This housing ends a robot's forearm and carries its tilting wrist, 300 times a year, in paper dust; x runs along the forearm and y along the tilt axis, from where they cross. At x = −324 mm it meets a tube with a 98 mm pilot, six M8 threads on a 70 mm circle, reachable only from inside, a hole for a 6 mm dowel 35 mm above the axis, and leads needing a 52 mm bore; the wrist, 96 mm wide with a 120 mm nose from 92 mm out, tilts ±120° between a reducer (84 mm body, 110 mm flange seated at y = −60, six M5 on 98 mm) and a 90 by 10 mm bearing at y = 52 to 62. A 60 mm servo lies across at x = −207.5, its plate on four M5 threads at ±16, ±43 mm about it and y = −64, gasketed covers close both sides, a holder for the wrist's plugs sits on two M4 threads at y = 62, x = −105, 39 mm below and 49 mm above the axis, two M8 outlets face down at y = 69, x = 0 and −20, and 400 N acts 148 mm beyond the tilt axis.

The piece rides at the arm's far end, so it is aluminium. Its hollow, forked shape suits a sand casting of A356 round two cores, one for the room inside and one for the fork's gap.

Seen from the side it is an oval 158 mm high, which takes both motor and tilt axis. The fork is 100 mm wide inside, 2 mm clear of each hub. Its cheeks are 10 mm thick under the reducer and 12 mm at the bearing, and both seats are bored in line from one side. The bearing's bore is plain, so its ring floats and the reducer alone locates the wrist. The fork's inner edges are cut back, or the wider nose would strike them near ±120°.

At the neck the load makes 400 × 0.472 = 189 N m, about 1.8 kN on the most loaded screw. The flange there is 16 mm thick. Six 18 mm holes in the fork's throat let a driver reach its screws.

Raised rims, milled at y = ±76 mm, take the covers.

CAD program (CadQuery, mm):

```python
"""Wrist housing."""

import math
import cadquery as cq

FOREARM_L = 775  # J3 to J5, along the forearm
DRAFT = math.tan(math.radians(1.2))
STOCK = 3  # on the machined faces of castings
LEAD = 0.8  # lead-in chamfer
PITCH = {3: 0.5, 4: 0.7, 5: 0.8, 6: 1, 8: 1.25, 10: 1.5, 12: 1.75, 16: 2}


def spot(axis, u, v, level):
    return cq.Vector(*{"x": (level, u, v), "y": (u, level, v), "z": (u, v, level)}[axis[-1]])


def sign(way):
    return -1 if way[0] == "-" else 1


def heading(way):
    return spot(way, 0, 0, sign(way))


def seat_at(way, centre, level, turn=0):
    """The place of a part whose own z points along way; its own x is turned from u toward v."""
    return cq.Plane(spot(way, *centre, level), spot(way, *polar(1, turn), 0), heading(way)).location


def polar(radius, angle, centre=(0, 0)):
    return centre[0] + radius * math.cos(math.radians(angle)), centre[1] + radius * math.sin(math.radians(angle))


def circle_of(pcd, count, start=0, centre=(0, 0)):
    return [polar(pcd / 2, start + 360 * k / count, centre) for k in range(count)]


def grid(us, vs):
    return [(u, v) for u in us for v in vs]


def inset(corners, by):
    return [(u, v, r - by) for u, v, r in corners]


def straights(corners):
    """The tangent from each corner to the next: start, end and the angle of its outward normal."""
    lines = []
    for (u0, v0, r0), (u1, v1, r1) in zip(corners, corners[1:] + corners[:1]):
        angle = math.degrees(math.atan2(v1 - v0, u1 - u0) - math.acos((r0 - r1) / math.hypot(u1 - u0, v1 - v0)))
        lines.append((polar(r0, angle, (u0, v0)), polar(r1, angle, (u1, v1)), angle))
    return lines


def outline(workplane, corners):
    """Draws the outline around corners of (u, v, radius)."""
    lines = straights(corners)
    drawn = workplane.moveTo(*lines[-1][1])
    for (u, v, r), (_, _, before), (leave, end, after) in zip(corners, lines[-1:] + lines[:-1], lines):
        middle = polar(r, before + ((after - before) % 360) / 2, (u, v))
        drawn = drawn.threePointArc(middle, leave).lineTo(*end)
    return drawn.close()


def turned(profile, corner=None, radius=0):
    """Revolves a profile of (level, radius) about the x axis, with a fillet at one corner."""
    sketch = cq.Sketch().polygon([*profile, profile[0]])
    if corner:
        sketch = sketch.vertices(cq.selectors.NearestToPointSelector((*corner, 0))).fillet(radius)
    solid = cq.Workplane("XY").placeSketch(sketch).revolve(360, (0, 0, 0), (1, 0, 0))
    return solid.rotate((0, 0, 0), (1, 0, 0), 77)


def stepped(corners, steps):
    """Lofts an outline along y through (level, inset) steps."""
    wires = [outline(cq.Workplane("XZ", origin=(0, level, 0)), inset(corners, by)).val() for level, by in steps]
    return cq.Workplane(obj=cq.Solid.makeLoft(wires, True))


def holes(way, points, top, profile):
    """Round holes with a profile of (radius, depth), sunk from level top."""
    one = (
        cq.Workplane("XZ")
        .polyline([(r, -deep) for r, deep in dict.fromkeys(profile)])
        .close()
        .revolve(360, (0, 0, 0), (0, 1, 0))
        .val()
    )
    return cq.Compound.makeCompound([one.moved(seat_at(way, p, top, 13)) for p in points])


def drilled(way, points, top, d, depth, kind="drill"):
    """kind: drill, flat (a counterbore), ream, tap or tap through."""
    r, point = d / 2, 0.6
    if kind == "flat":
        return holes(way, points, top, [(0, 0), (r, 0), (r, depth), (0, depth)])
    if kind == "drill":
        return holes(way, points, top, [(0, 0), (r, 0), (r, depth), (0, depth + point * r)])
    # Diameter and depth of the drill that goes before a tap or a reamer
    if kind == "ream":
        pilot, deep = round(d - 0.2, 1), depth + 1.5
    else:
        pilot, deep = round((d - PITCH[d]) * 10 + 0.01) / 10, depth + 2 * PITCH[d] * (kind == "tap")
    return holes(way, points, top, [(0, 0), (r, 0), (r, depth), (pilot / 2, depth), (pilot / 2, deep),
                                    (0, deep + point * pilot / 2)])


def fitted(way, d, top, depth):
    """An H7 seat with a lead-in."""
    r = d / 2
    return holes(way, [(0, 0)], top, [(0, 0), (r + LEAD, 0), (r, LEAD), (r, depth), (0, depth)])


J5_BODY_D, J5_FLANGE_D = 84, 110
J5_FRONT = -60  # the reducer's flange bears here
TUBE_X = (288, 451)
TUBE_D = 102
TUBE_FLANGE_D = 148
TUBE_PILOT_H = 3
TIP_PILOT = 98
TIP_BORE = 52
TIP_PCD = 70
NECK_T = 16
NECK_X = TUBE_X[1] - FOREARM_L
NECK_MOUTH = NECK_X - TUBE_PILOT_H + 0.5
TIP_SEAT = NECK_X + NECK_T
J5_CENTRES = 207.5
OVAL = [(-J5_CENTRES, 0, 79), (0, 0, 79)]
FORK_GAP, FORK_FLOOR, FORK_Y, THROAT_X = 50, 62, 76, -122
NOSE_RELIEF, RELIEF_X = 6, (-118, -104, -50, -30)  # in the fork's inner edges: the wrist's nose stays 5 off them at J5's limits
J5_MOTOR_AT = (-J5_CENTRES, 0)
J5_MOTOR_Y = -64
J5_BEARING_D = 90  # 6814; its outer ring floats in a plain bore, as the reducer locates the wrist
OUTLETS = [(0, 69), (-20, 69)]  # air and signal for the gripper
OUTLET_Z = -76
TIP_POINTS = circle_of(TIP_PCD, 6)
WRIST_PLUG_X = -105
J5_PLATE_POINTS = grid((-J5_CENTRES - 16, -J5_CENTRES + 16), (-43, 43))
OVAL_POINTS = [polar(67, a) for a in (-50, 50)] + grid((-J5_CENTRES / 2,), (-67, 67)) + [polar(67, a, J5_MOTOR_AT) for a in (130, 230)]


def fork_gap():
    """The room between the fork's arms, and the scoops that lead into it."""
    gap = (
        cq.Workplane("XY", origin=((THROAT_X + 120) / 2, 0, 0))
        .box(120 - THROAT_X, 2 * FORK_FLOOR, 200)
        .edges("|Z")
        .fillet(10)
    )
    for way in (-1, 1):
        gap = gap.cut(stepped(OVAL, [(way * FORK_GAP, 17), (way * (FORK_FLOOR + 3), -3)]))
    for way in (-1, 1):
        scoop = [
            outline(cq.Workplane("XY", origin=(0, 0, way * z)),
                    [(tip, -half, 8), (-100, -40, 8), (-100, 40, 8), (tip, half, 8)]).val()
            for z, tip, half in ((40, THROAT_X + 10, 34), (84, -200, 8))
        ]
        gap = gap.union(cq.Solid.makeLoft(scoop, True))
        for up in (-1, 1):
            wedge = [
                cq.Wire.makePolygon(
                    [cq.Vector(x, way * (y + deep), up * z) for y, z in ((42.5, 52), (63.5, 80), (40, 80))], close=True)
                for x, deep in zip(RELIEF_X, (-1, NOSE_RELIEF, NOSE_RELIEF, -3))
            ]
            gap = gap.union(cq.Solid.makeLoft(wedge, True))
    return gap


def fork_outer():
    side, mouth = FORK_Y + STOCK, NECK_MOUTH - STOCK
    fork = stepped(OVAL, [(-side, side * DRAFT), (0, 0), (side, side * DRAFT)])
    fork = fork.faces("<Y").edges().fillet(4)
    fork = fork.faces(">Y").edges().fillet(4)

    # The neck, blended into the oval
    fork = fork.union(turned([(mouth, 0), (mouth, TUBE_FLANGE_D / 2), (-225, TUBE_FLANGE_D / 2 + 1.5), (-225, 0)]))
    fork = fork.edges(cq.selectors.BoxSelector((-290, -70, -90), (-228, 70, 90))).fillet(8)
    corner = (NECK_X + 7, TUBE_D / 2 + 4)
    fork = fork.cut(turned([(mouth - 1, TUBE_D / 2 + 2.5), corner, (NECK_X + 9.5, 80), (mouth - 1, 80)], corner, 8))
    fork = (
        fork.edges("%CIRCLE")
        .filter(lambda e: e.radius() > TUBE_FLANGE_D / 2 - 1 and e.BoundingBox().xlen < 0.01)
        .fillet(4)
    )

    # Pockets in both sides, and the bosses for the motor's plate
    for way, floor in ((-1, ">Y"), (1, "<Y")):
        depth = side + 1 - FORK_FLOOR
        pocket = stepped(inset(OVAL, 20), [(way * (side + 1), 0), (way * FORK_FLOOR, depth * DRAFT)])
        fork = fork.cut(pocket.faces(floor).edges().fillet(3))
    bosses = (
        cq.Workplane("XZ", origin=(0, -FORK_FLOOR + 1, 0))
        .pushPoints(J5_PLATE_POINTS)
        .circle(7)
        .extrude(STOCK - J5_MOTOR_Y - FORK_FLOOR + 1, taper=1.2)
    )
    return fork.union(bosses)


def fork_room():
    room = (
        outline(cq.Workplane("XZ", origin=(0, 52, 0)), [(-J5_CENTRES - 18, 0, 60), (-156, 0, 26)])
        .extrude(104)
        .faces("<Y or >Y")
        .edges()
        .fillet(8)
    )
    corner = (TIP_SEAT + STOCK, 46)
    bore = TIP_BORE / 2 - STOCK
    room = room.union(turned([(NECK_X - 25, 0), (NECK_X - 25, bore), (TIP_SEAT + STOCK, bore), corner, (-250, 46), (-250, 0)],
                             corner, 2))
    room = room.union(cq.Workplane("XY").box(80, 45, 66).edges("|Y").fillet(6).translate((-J5_CENTRES + 3, -67.5, 0)))
    room = room.union(outline(cq.Workplane("XZ", origin=(0, 90, 0)), [(-J5_CENTRES, 0, 51), (-162, 0, 22)]).extrude(45))
    for top, d in ((-45, J5_BODY_D), (90, J5_BEARING_D)):
        room = room.union(cq.Workplane("XZ", origin=(0, top, 0)).circle(d / 2 - STOCK).extrude(45))
    return room.union(fork_gap())


piece = fork_outer().cut(fork_room())

# Side faces, and the screws of their covers
for way in ("-y", "+y"):
    facing = cq.Workplane("XY").box(376, STOCK + 0.5, 168)
    piece = piece.cut(facing.translate((-104, sign(way) * (FORK_Y + (STOCK + 0.5) / 2), 0)))
    piece = piece.cut(drilled(way, OVAL_POINTS, sign(way) * FORK_Y, 4, 9, "tap"))

# Seats of reducer and bearing, in line
piece = (
    piece.cut(cq.Workplane("XZ", origin=(0, J5_FRONT, 0)).circle(J5_FLANGE_D / 2 + 1).extrude(FORK_FLOOR + STOCK + J5_FRONT))
    .cut(fitted("-y", J5_BODY_D, J5_FRONT, 11))
    .cut(fitted("+y", J5_BEARING_D, FORK_FLOOR, 13))
    .cut(drilled("-y", circle_of(98, 6), J5_FRONT, 5, 11, "tap through"))
)

# Motor plate and wrist plug
piece = (
    piece.cut(drilled("-y", J5_PLATE_POINTS, J5_MOTOR_Y - STOCK, 16, STOCK, "flat"))
    .cut(drilled("-y", J5_PLATE_POINTS, J5_MOTOR_Y, 5, 14, "tap through"))
    .cut(drilled("+y", grid((WRIST_PLUG_X,), (-39, 49)), FORK_FLOOR, 4, 13, "tap through"))
)

# Joint with the forearm's tube
piece = (
    piece.cut(cq.Workplane("XY").box(STOCK + 0.5, 116, 116).translate((NECK_MOUTH - (STOCK + 0.5) / 2, 0, 0)))
    .cut(fitted("-x", TIP_PILOT, NECK_MOUTH, NECK_X - NECK_MOUTH))
    .cut(cq.Workplane("YZ", origin=(NECK_X, 0, 0)).circle(TIP_BORE / 2).extrude(NECK_T + STOCK + 1))
    .cut(cq.Workplane("YZ", origin=(TIP_SEAT, 0, 0)).circle((TIP_PCD + 18) / 2).extrude(5))
    .cut(drilled("-x", TIP_POINTS, NECK_X, 9, NECK_T + 0.5))
    .cut(drilled("-x", [(0, TIP_PCD / 2)], NECK_X, 5.98, 6, "ream"))
)

# Outlets
piece = (
    piece.cut(drilled("-z", OUTLETS, OUTLET_Z - 4, 12, 4, "flat"))
    .cut(drilled("-z", OUTLETS, OUTLET_Z, 8, 19, "tap through"))
)

# Key holes for a 3/8 in bit socket on its extension; plugged afterwards
piece = piece.cut(drilled("+x", TIP_POINTS, THROAT_X, 18, 62))

# Zero marks: each axis has a dimple on both of its links, and they line up at its zero
piece = piece.cut(drilled("+z", [(0, way * (FORK_FLOOR + 4)) for way in (-1, 1)], 77.6 + 0.5, 3, 1.2))

result = piece
```
